Two heavy connectors bring power and data into a robot's foot. Your part carries them and shuts the box behind them.

Datum: the centre of the box's open rim, x along its length, y up.
- Box: 340 × 250 mm outside, 2 mm steel. Its two end walls, at x = ±170, have M4 threads at y = ±60, 12 mm below the rim.
- Connectors: centres at x = ±84, y = 40; each foot is 150 × 160 mm, with M4 threads on a square of 110 and a wiring mouth 116 across. They weigh 1.5 and 1.2 kg.
- The connectors' housings are earthed through your part.
- It comes off for wiring, with the connectors on it.

Coolant mist and chips are about. Yearly need: 1,500.

A shallow tray does both jobs: its floor carries the connectors and its skirt reaches over the box's walls, so that chips and drops from above do not land on the open rim. I laser-cut and fold it from 2 mm DC01, which needs no tool of its own.

The tray is 344.6 × 254.6 mm outside, which leaves 0.3 all round the box, and 24 deep. Four holes of 4.5 in the end walls meet the box's threads; they sit 16 below the outer face, so the floor stays 2 mm clear of the rim, and the rim ends where the folds begin. With 1 mm it would reach into them: the folds have an inside radius of 2, and the rim's outer edge would clear them by only 0.03 mm, less than the powder coat's thickness, so the rim and not the screws would set the lid.

Each connector gets an opening of 120, a little wider than its mouth, so no lead rubs on a cut edge. Its four holes of 4.5 lie on the 110 square, with about 15 mm of sheet between them and the opening. The skirt's corners are notched by 4 mm, so the walls fold freely and need no weld. The powder coat is left off under the connectors and under the heads of the lid's four screws for the earth.

The part in CadQuery (millimetres):

```python
"""Connection lid. z = 0 is its outer face; z points into the box, whose rim lies at z = 4, and y points down."""

import cadquery as cq

CLEAR = {3: 3.2, 4: 4.5, 5: 5.5, 6: 6.6, 8: 9, 10: 11, 12: 13.5, 16: 17.5, 20: 22, 24: 26}
BOX_SIZE = (340, 250, 56)
SHEET_T, LID_H, LID_GAP, LID_LIFT = 2, 24, 0.3, 4  # LID_LIFT: from the outer face to the box's rim, which stays out of the folds
CONNECTOR_AT = [(-84, 40), (84, 40)]


def channel(width, length, height, t):
    """A U folded from sheet, with an inside radius of its thickness."""
    low = (True, True, False)
    inner = (
        cq.Workplane("XY", origin=(0, 0, t))
        .box(width - 2 * t, length, height, centered=low)
        .edges("|Y and <Z")
        .fillet(t)
    )
    return (
        cq.Workplane("XY")
        .box(width, length, height, centered=low)
        .edges("|Y and <Z")
        .fillet(2 * t)
        .cut(inner)
    )


def tray(length, width, height):
    ends = channel(length, width - 4 * SHEET_T, height, SHEET_T)
    sides = channel(width, length - 4 * SHEET_T, height, SHEET_T).rotate((0, 0, 0), (0, 0, 1), 90)
    return ends.union(sides)


LID_SIZE = (BOX_SIZE[0] + 2 * (SHEET_T + LID_GAP), BOX_SIZE[1] + 2 * (SHEET_T + LID_GAP), LID_H)
LID_SCREWS = [(-60, 0), (60, 0)]
LID_SCREW_Z = 12
CONNECTOR_FEET = (110, 110)

connectors = cq.Workplane("XY").pushPoints([(x, -y) for x, y in CONNECTOR_AT])
openings = connectors.circle(120 / 2).extrude(SHEET_T)
connector_holes = (
    connectors.rect(*CONNECTOR_FEET, forConstruction=True)
    .vertices()
    .circle(CLEAR[4] / 2)
    .extrude(SHEET_T)
)
lid_holes = (
    cq.Workplane("YZ", origin=(0, 0, LID_LIFT + LID_SCREW_Z))
    .pushPoints(LID_SCREWS)
    .circle(CLEAR[4] / 2)
    .extrude(LID_SIZE[0], both=True)
)

result = tray(*LID_SIZE).cut(openings).cut(connector_holes).cut(lid_holes)
```
